A robot's cables run in a conduit along the side of its turret and then loop up to the moving arm. When the arm leans forward it pulls the loop up. A guard over the conduit is to limit how far it lifts.

Datum: midway between the guard's two screws, on the turret's flat side.

- Screws: M6, 32 mm apart, one above the other.
- Conduit 43 mm across, running forward, its axis 68 mm out from the side and 60 mm below the datum. Its last clamp is 109 mm behind.
- The conduit may wander 20 mm sideways and must stay under the guard.
- It must not rub while it lies straight.
- Upward push: 100 N.
- 200 a year, indoors.

I want a bar across the top of the conduit, held from one side. A strip of 3 mm S235, 60 mm wide, laser cut and bent twice, gives that.

The first leg lies on the turret. The second stands straight out, about 67 mm ahead of the screws, and crosses over the conduit on edge. An upward push therefore meets the full 60 mm of depth. With the conduit 20 mm off its line, the lever is 88 mm: 100 × 88 ÷ (3 × 60² ÷ 6) = 5 MPa. The leg on the turret takes the same moment as twist: 3 × 8,800 ÷ (60 × 3²) = 49 MPa.

Its lower edge is 30 mm below the datum. The conduit's top is 38.5 mm below, so 8.5 mm stay free while it lies straight. The crossing leg reaches 121 mm from the turret, over 30 mm past the conduit's outer side.

The last 40 mm or so turn back toward the clamp, which stiffens the free end. Tumbling blunts the edge that the conduit meets.

CAD program (CadQuery, mm):

```python
"""Conduit guard. z = 0 lies on the turret's side and z points away from it; x runs forward and y down. The brief's datum is at x = 14, y = 0."""

import math
import cadquery as cq

CLEAR = 6.6  # M6

PLATE = 3

GUARD_HOLES = ((14, -16), (14, 16))

# The flat blank, with its bends across it
LENGTH, WIDTH, CORNER = 232, 60, 4
BENDS = (80, 195)
K = 0.43

radius = 1.5 * PLATE
outer = radius + PLATE
allowance = math.radians(90) * (radius + K * PLATE)

# The bent section
bend_x = BENDS[0] - allowance / 2
height = BENDS[1] - BENDS[0] - allowance + 2 * outer
lip_x = bend_x - (LENGTH - BENDS[1] - allowance / 2)

guard = (
    cq.Workplane("XZ")
    .moveTo(0, 0)
    .lineTo(bend_x, 0)
    .tangentArcPoint((outer, outer))
    .lineTo(bend_x + outer, height - outer)
    .tangentArcPoint((-outer, outer))
    .lineTo(lip_x, height)
    .lineTo(lip_x, height - PLATE)
    .lineTo(bend_x, height - PLATE)
    .tangentArcPoint((radius, -radius))
    .lineTo(bend_x + radius, outer)
    .tangentArcPoint((-radius, -radius))
    .lineTo(0, PLATE)
    .close()
    .extrude(WIDTH / 2, both=True)
)

# Corners of the blank's two ends
guard = guard.edges("|Z").filter(lambda e: e.Center().x < bend_x).fillet(CORNER)

holes = cq.Workplane("XY").pushPoints(GUARD_HOLES).circle(CLEAR / 2).extrude(PLATE)

result = guard.cut(holes)
```
